A drone's camera head tilts between two supports, and this piece carries both and turns with the roll motor. The datum is where the tilt and roll axes cross. The tilt motor on the left and a bearing barrel on the right, each 22 mm across, seat 21.5 mm either side, with three M1.6 threads on a 7 mm radius. The roll motor's turning face seats 32 mm aft, with a 6.4 mm spigot and three M1.6 threads on a 5.5 mm radius. The head sweeps a 28.5 mm radius. It slides in from the front as a finished unit, with 0.7 mm leads already hanging out of the left motor's shaft. Leads also pass from inside to outside on the left, behind that motor. A landing pushes the head with 6 N, aft or, with the camera turned, sideways. Annual quantity is 1,500.

Three seats round a swinging head give a U. I cut it from 2 mm aluminium 5052-H32 by laser and form it over a mandrel, 43 mm wide inside.

The back's front face lies 30 mm aft, 1.5 mm outside the sweep. The arms end in 11 mm radii that match the barrels. If one arm takes the whole 6 N sideways, the section across the roll motor's spigot and screw holes sees 6 N × 31 mm / 7.1 mm³ = 26 MPa, far below yield.

The left arm has a 2.8 mm slot from the shaft hole to its front edge. The head's leads trail in it as the head slides in; a closed hole would stop them. A 5.4 mm hole 14.5 mm aft takes leads to the outside; the right arm has the same hole, unused.

The right arm's screw holes are 2.2 mm instead of 1.8 mm, so the bearing barrel can settle in line before it is tightened.

The part in FreeCAD (millimetres):

```python
"""Yoke. A U of sheet from the roll motor forward along both sides of the head."""

import math
import FreeCAD as App
import Part
from FreeCAD import Vector

HEAD = (27, 39, 44)
BARREL_D = 22
BARREL_L = 8
WIRE_BORE = 4.4
WIRE_HOLE, WIRE_SLOT = WIRE_BORE + 1, 2.8  # the holes for the leads in the arms, and the slot in which they trail as the head slides into the yoke
ROTOR_CIRCLE, STATOR_CIRCLE = 5.5, 7  # radii of the motors' three M1.6 holes
ARM_T = 2
YOKE_Y = 30
YOKE_LOW = -5
YOKE_TOP = 14
YOKE_X, YOKE_BEND = HEAD[0] / 2 + BARREL_L, 8
YOKE_WIRE_Y = 14.5
YOKE_WIRE_Z = 3
IDLER_HOLE = 2.2
ROTOR_PILOT = 6.4
PILOT_PLAY = 0.1


def circle_of(radius, count=3, start=90):
    return [(radius * math.cos(math.radians(start + 360 * k / count)), radius * math.sin(math.radians(start + 360 * k / count))) for k in range(count)]


def peg(at, way, length, d):
    """A round pin, boss or hole from a point."""
    return Part.makeCylinder(d / 2, length, at, way)


def motor_holes(origin, way, up, radius, pilot=0.0, d=1.8):
    """Three M1.6 clearance holes round the seat of a motor's spigot, or round the hole for the wires; the first is toward up."""
    side = up.cross(way)
    holes = [peg(origin, way, ARM_T, pilot + PILOT_PLAY if pilot else WIRE_HOLE)]
    for x, y in circle_of(radius):
        holes.append(peg(origin + side * x + up * y, way, ARM_T, d))
    return holes


def rotor_holes():
    return motor_holes(Vector(0, YOKE_Y + ARM_T, 0), Vector(0, -1, 0), Vector(0, 0, 1), ROTOR_CIRCLE, ROTOR_PILOT)


def yoke_holes(way):
    """For the tilt motor (way 1), which slides in between the arms and so has no spigot but a slot for the leads, or for the idler."""
    holes = motor_holes(Vector(way * YOKE_X, 0, 0), Vector(way, 0, 0), Vector(0, way, 0), STATOR_CIRCLE, d=1.8 if way > 0 else IDLER_HOLE)
    if way > 0:
        holes.append(Part.makeBox(ARM_T, BARREL_D, WIRE_SLOT, Vector(YOKE_X, -BARREL_D, -WIRE_SLOT / 2)))
    return holes


def yoke_side(x):
    """A yoke arm's flat at x: round at the tilt axis, rising toward the bend."""
    r, end = BARREL_D / 2, YOKE_Y - YOKE_BEND
    low, high = (circle_of(r, 1, math.degrees(math.atan2(z, end - 4) + math.copysign(math.acos(r / math.hypot(z, end - 4)), z)))[0] for z in (YOKE_LOW, YOKE_TOP))  # tangent points
    outline = [low, (end - 4, YOKE_LOW), (end, YOKE_LOW), (end, YOKE_TOP), (end - 4, YOKE_TOP), high]
    points = [Vector(x, y, z) for y, z in outline]
    nose = Part.Arc(points[-1], Vector(x, -r, 0), points[0]).toShape()
    return Part.Face(Part.Wire(Part.makePolygon(points).Edges + [nose]))


def yoke_bend():
    """The back of the U with its two bends, seen from above."""
    end, centre = YOKE_Y - YOKE_BEND, YOKE_X - YOKE_BEND

    def at(x, y):
        return Vector(x, y, YOKE_LOW)

    def corner(side, r):
        """The ends and the middle of a bend, from the arm to the back."""
        m = r * math.sqrt(0.5)
        return at(side * (centre + r), end), at(side * (centre + m), end + m), at(side * centre, end + r)

    a, b, c = corner(-1, YOKE_BEND)
    d, e, f = corner(1, YOKE_BEND)
    g, h, i = corner(1, YOKE_BEND + ARM_T)
    j, k, l = corner(-1, YOKE_BEND + ARM_T)
    edges = [
        Part.Arc(a, b, c),
        Part.LineSegment(c, f),
        Part.Arc(f, e, d),
        Part.LineSegment(d, g),
        Part.Arc(g, h, i),
        Part.LineSegment(i, l),
        Part.Arc(l, k, j),
        Part.LineSegment(j, a),
    ]
    return Part.Face(Part.Wire([edge.toShape() for edge in edges]))


yoke = yoke_bend().extrude(Vector(0, 0, YOKE_TOP - YOKE_LOW))
arms, holes = [], rotor_holes()
for way in (1, -1):
    arms.append(yoke_side(way * YOKE_X).extrude(Vector(way * ARM_T, 0, 0)))
    holes += yoke_holes(way)
    holes.append(peg(Vector(way * YOKE_X, YOKE_WIRE_Y, YOKE_WIRE_Z), Vector(way, 0, 0), ARM_T, WIRE_HOLE))
yoke = yoke.multiFuse(arms).removeSplitter()
yoke = yoke.cut(holes).removeSplitter()

result = yoke
Part.show(result)
```
